- Upper surface of the detachable right wing panel of a survey drone.
- Datum: leading edge at the wing joint, on the chord plane; stations run outward, y aft.
- The skin covers stations 0.8 to 560. The wing's chord is 219 mm at the joint and 154 at station 560, with the leading edge swept 22.3°. The 12% thick section is supplied as a surface.
- A lower skin meets it on the chord plane. Ribs and spar webs are glued to its inside, so that face must be accurate.
- A control surface 368 mm long hinges on a line through station 190, y = 228, swept 17.9°, starting there. It needs to swing freely.
- Air load: about 0.75 kPa at 4 g. Outdoor use, 0 to 40 °C.
- 120 a year, at low tooling cost.

At 120 a year, an injection tool more than half a metre long costs too much and hand-laid laminate takes too many hours. I vacuum-form ASA, which stands sunlight, then rout and paint it.

Parting on the chord plane makes the skin an open, shallow shape that lifts off its mould. The mould lies on the inside. Any variation in wall thickness therefore shows on the outside, and the ribs and webs meet a true surface. The wall is nominally 0.9 mm; the structure glued inside divides it into small fields against the air load. The rim stops 0.08 mm above the chord plane, which is this skin's half of the adhesive line.

The cut-out for the control surface starts 3.5 mm ahead of the hinge line and leaves 1 mm beyond each end. Its corners have a 1.5 mm radius, so that the router can cut them and no crack starts there.

The part in CadQuery (millimetres):

```python
"""Right top skin. The origin lies on the chord plane at the wing joint, 122 mm behind the leading edge; y runs aft, z up. It is drawn with its stations along +x and mirrored at the end, so they run toward -x."""

import math
import cadquery as cq

BOND = 0.16  # line of methacrylate adhesive between two shells, and between a shell and its ribs
SEAM_X = 300
SEAM_LE, SEAM_TE = -122, 97
LE_SWEEP = 22.3
TE_SWEEP = 16.4
TE_SWEEP_INNER = 12.5
THICKNESS, CAMBER, REFLEX_AT = 0.12, 0.018, 0.85  # reflexed section; the camber runs out toward the tip as washout
TE_RADIUS = 0.7  # of the mould's trailing edge
SKIN_WALL, SKIN_START, SKIN_END, FIN_STATION = 0.9, 0.8, 560, 584  # stations of the outer panel count from the seam
HINGE_STATION = 190
HINGE_CHORD = 0.76
ELEVON_LENGTH = 368
ELEVON_GAP = 1
ELEVON_CUT = -3.5


def tan(degrees):
    return math.tan(math.radians(degrees))


def sin(degrees):
    return math.sin(math.radians(degrees))


def cos(degrees):
    return math.cos(math.radians(degrees))


def crossing(f, inside, outside):
    """Where f turns from negative to positive."""
    while abs(outside - inside) > 0.0005:
        middle = (inside + outside) / 2
        inside, outside = (middle, outside) if f(middle) < 0 else (inside, middle)
    return (inside + outside) / 2


def crowded(a, b, count):
    """Stations from a to b, crowded toward both ends."""
    return [a + (b - a) * (1 - cos(180 * k / (count - 1))) / 2 for k in range(count)]


def spline(points):
    return cq.Edge.makeSpline(points, tangents=[points[1] - points[0], points[-1] - points[-2]], parameters=list(range(len(points))), scale=False)


def band(one, other):
    """The closed outline between two runs of points."""
    one, other = [cq.Vector(p) for p in one], [cq.Vector(p) for p in other]
    return cq.Wire.assembleEdges([spline(one), cq.Edge.makeLine(one[-1], other[-1]), spline(other[::-1]), cq.Edge.makeLine(other[0], one[0])])


def over(mould, row, wall, flat=None):
    """A row of a mould's points, from rim to rim, moved out by the wall; mould(x, y, z) is negative inside. flat: the axis along which they stay."""
    moved = []
    for k, (x, y, z) in enumerate(row):
        way = [mould(x + a, y + b, z + c) - mould(x - a, y - b, z - c) for a, b, c in ((0.05, 0, 0), (0, 0.05, 0), (0, 0, 0.05))]
        if flat is not None:
            way[flat] = 0
        if k in (0, len(row) - 1):
            way[2] = 0
        moved.append(cq.Vector(x, y, z) + cq.Vector(*way).normalized() * wall)
    return moved


def shell(mould, rows, wall, axis):
    """A skin of even wall over a mould, whose rows follow each other along the axis (0: x, 1: y)."""
    outer = [over(mould, row, wall, axis if k in (0, len(rows) - 1) else None) for k, row in enumerate(rows)]
    return cq.Solid.makeLoft([band(*pair) for pair in zip(rows, outer)])


def sliced(mould, middle, reach, rim, count):
    """Points (along, z) of the upper side of a section mould(along, z), from rim to rim."""
    ends = [crossing(lambda u: mould(u, rim), middle, middle + way * reach) for way in (-1, 1)]
    return [(u, crossing(lambda z: mould(u, z), rim, 40) if 0 < k < count - 1 else rim) for k, u in enumerate(crowded(*ends, count))]


def wing_edges(x):
    """Leading and trailing edge at x from the middle."""
    out = x - SEAM_X
    return SEAM_LE + out * tan(LE_SWEEP), SEAM_TE + out * tan(TE_SWEEP if out > 0 else TE_SWEEP_INNER)


def foil(y, z, lead, trail, thickness, camber, wall):
    """How far a point lies outside an aerofoil's mould, which is one wall under its outside; z counts from the chord."""
    lead, trail, k = lead + wall, trail - wall - TE_RADIUS, 2.6 * (thickness * (trail - lead) / 2 - wall)
    u = min((y - lead) / (trail - lead), 1)
    v = max(u, 0)
    off = math.hypot(z - 9.6 * camber * (trail - lead) * v * (1 - v) * (REFLEX_AT - v), max(y - trail, 0))
    square = (k * k * (1 - v) ** 2 + TE_RADIUS**2) * u  # of the half thickness
    nose = k * k * (1 - v) * (1 - 3 * v) / (trail - lead) / 2
    return (off * off - square) / (math.hypot(off, nose) + math.sqrt(max(square, 0) + nose * nose))


def wing_mould(x, y, z, wall):
    return foil(y, z, *wing_edges(x), THICKNESS, CAMBER * min(1, 1 - (x - SEAM_X) / FIN_STATION), wall)


def panel_mould(x, y, z):
    return wing_mould(SEAM_X + x, y, z, SKIN_WALL)


def panel_row(x, rim=BOND / 2):
    return [(x, y, z) for y, z in sliced(lambda y, z: panel_mould(x, y, z), sum(wing_edges(SEAM_X + x)) / 2, 130, rim, 27)]


def panel_rows():
    return [panel_row(SKIN_START + (SKIN_END - SKIN_START) * k / 4) for k in range(5)]


HINGE_SWEEP = math.degrees(math.atan((1 - HINGE_CHORD) * tan(LE_SWEEP) + HINGE_CHORD * tan(TE_SWEEP)))
HINGE_Y = sum(share * y for share, y in zip((1 - HINGE_CHORD, HINGE_CHORD), wing_edges(SEAM_X + HINGE_STATION)))
HINGE = cq.Plane(origin=(HINGE_STATION, HINGE_Y, 0), xDir=(cos(HINGE_SWEEP), sin(HINGE_SWEEP), 0), normal=(0, 0, 1))  # in the panel

elevon_bay = (
    cq.Workplane(HINGE)
    .center(-ELEVON_GAP, ELEVON_CUT)
    .box(ELEVON_LENGTH + 2 * ELEVON_GAP, 90, 60, centered=(False, False, True))
    .edges("|Z")
    .fillet(1.5)
)

result = (
    cq.Workplane(obj=shell(panel_mould, panel_rows(), SKIN_WALL, 0))
    .cut(elevon_bay)
    .mirror("YZ")
)
```
